The mast of a small reach forklift has a side wall on each side. This is the left one. The datum is the mast's rear face and the top of the sled that it stands on.

- A back plate 10 mm thick meets the wall from 0 to 10 mm forward, up to a height of 1,033 mm.
- A foot plate 20 mm thick meets the wall's rear edge from behind, at the bottom.
- A rolled guide channel, 86.5 mm deep, lies against the wall's inside from 10 mm forward.
- A head plate, 110 × 20 mm, spans the mast at heights from 1,033 to 1,053 mm. Its end has two M8 threads, 25 and 85 mm forward, at 1,043 mm. It must come off for service.
- The moving fork carriage passes 132 mm forward.
- The load bends the mast forward with 1.2 kN m, shared by two walls.

Twenty a year, used in wet dust.

Height and depth come from what the wall ties together: back plate, channel and head. It is 110 mm deep, as the head is, which leaves 22 mm to the carriage. It rises to 1,058 mm, 5 mm above the head.

Laser-cut S355 plate, 10 mm thick, is enough. If the wall took its half of the bending without help from the channel, it would see 600 N m / 20,167 mm³ = 30 MPa. Flat plate also gives the channel a straight face to be welded along.

Near the top the wall reaches 17 mm further to the rear, with rounded corners.

The head is screwed, not welded, so it can come off. Two M8 holes are countersunk from the outside, which keeps the mast's flank smooth. They are the only holes, and they make this a left-hand part.

The part in CadQuery (millimetres):

```python
"""Mast web left: the left side wall. x runs forward, with the mast's rear face at x = 290; y runs up from the sled's top; z runs inward from the wall's outer face."""

import cadquery as cq

FLANGE_T = 15
DECK_UNDER = 490
FLOOR_T = 8
FLOOR_TOP = DECK_UNDER + FLANGE_T + FLOOR_T
RISER_H = 44
BED_SHIM_T = 1
BEAM_H = 55
BED_Z = FLOOR_TOP + BED_SHIM_T + RISER_H
RAIL_Z = BED_Z + BEAM_H
BLOCK_TOP = 45
SLED_T = 15
SLED_SEAT = 1
SLED_TOP = RAIL_Z + BLOCK_TOP + SLED_T - SLED_SEAT
MAST_FRONT = 400
MAST_REAR = 290
MAST_T = 10
MAST_TOP = 1730
CROWN_REAR, CROWN_Z, CROWN_R = 273, 1605, (25, 12)
HEAD_Z, HEAD_T, HEAD_SCREW_X = 1705, 20, (315, 375)
CLEAR = {3: 3.4, 4: 4.5, 5: 5.5, 6: 6.6, 8: 9, 10: 11, 12: 13.5, 16: 17.5}


def countersunk(body, points, size):
    """Holes for ISO 10642 heads, sunk into the outer face."""
    return (
        body.copyWorkplane(cq.Workplane("YX"))
        .pushPoints([(y, x) for x, y in points])
        .cskHole(CLEAR[size], 2 * 1.12 * size, 90)
    )


HEAD_SCREWS = [(x, HEAD_Z + HEAD_T / 2 - SLED_TOP) for x in HEAD_SCREW_X]

top, crown = MAST_TOP - SLED_TOP, CROWN_Z - SLED_TOP
web = (
    cq.Workplane("XY")
    .polyline([(MAST_REAR, 0), (MAST_FRONT, 0), (MAST_FRONT, top), (CROWN_REAR, top), (CROWN_REAR, crown + 15), (MAST_REAR, crown)])
    .close()
    .extrude(MAST_T)
)
web = web.edges("|Z exc (<Y or (<X and >Y))").fillet(CROWN_R[1])
web = web.edges("|Z and <X and >Y").fillet(CROWN_R[0])
web = countersunk(web, HEAD_SCREWS, 8)

result = web
```
